A camera drum under a quadcopter tilts between two yoke arms; a motor carries one end, and this part is the free pivot at the other. From the inner face of the drum's ball bearing (6 mm bore, 13 mm outside, 5 mm wide), the yoke arm's inner face is 17.5 mm away along the same axis, with an 11 mm bore 7 mm deep and an M3 set screw in the middle of that depth. The part goes in after the bearing is fitted, so nothing may be pressed through the balls. It carries up to 16 N sideways in a hard landing, while the drum turns slowly about it through 126° in damp air; annual need is 100.

Every surface is round and on one axis, so the pin is turned from bar. Stainless 303 cuts cleanly and needs no coating that would upset the fits.

The seat for the bearing is 5.97 mm, 0.03 mm under the bore. It slides in and is held by retaining compound, which spares the balls. The shoulder behind it is 8 mm across, wide enough to bear on the inner ring and narrow enough to clear the outer one.

A 12 mm collar, 2 mm thick, rests against the yoke's inner face and sets the pin's position lengthwise. Beyond it a 10.97 mm journal fills the 7 mm bore, and the set screw grips it.

The load is light: 16 N at 13 mm from the collar bends the 8 mm shank to 4 MPa. The diameters come from the bearing and the bore. Both ends are chamfered to start easily.

The model, in OpenSCAD:

```openscad
// Pitch pin. z = 0 lies at the bearing's inner face.

$fn = 96;

LEAD_IN = 0.5;
DRUM_W = 110;
YOKE_IN = 67;
YOKE_T = 15;
YOKE_POCKET = [16, 8];
AXLE_D = 11;
AXLE_BODY_D = 12;
AXLE_PLAY = 0.03;
PIN_D = 8;
AXLE_TO = YOKE_IN + YOKE_T - YOKE_POCKET[1];
BEARING = [6, 13, 5];  // 686

// A turned piece, from [diameter, z] corners.
module turned(points) {
    rotate_extrude()
        polygon([for (p = points) [p[0] / 2, p[1]]]);
}

// The end that enters a yoke arm, from its shoulder to its tip.
function journal(origin) =
    let (shoulder = YOKE_IN - origin, end = AXLE_TO - origin, d = AXLE_D - AXLE_PLAY)
    [[AXLE_BODY_D, shoulder], [d, shoulder], [d, end - 0.4], [d - 0.8, end]];

BEARING_X = DRUM_W / 2 - 0.5 - BEARING[2];  // its inner face
PIN_COLLAR = YOKE_IN - BEARING_X - 2;
PIN_SEAT_D = BEARING[0] - AXLE_PLAY;  // slides into the inner ring and is held by retaining compound, so that no press goes through the balls
PIN_SEAT = [
    [BEARING[0] - 0.8, -LEAD_IN],
    [PIN_SEAT_D, -0.1],
    [PIN_SEAT_D, BEARING[2]],
    [PIN_D, BEARING[2]],
    [PIN_D, PIN_COLLAR],
    [AXLE_BODY_D, PIN_COLLAR]
];

module pin() {
    turned(concat(
        [[0, -LEAD_IN]],
        PIN_SEAT,
        journal(BEARING_X),
        [[0, AXLE_TO - BEARING_X]]
    ));
}

pin();
```
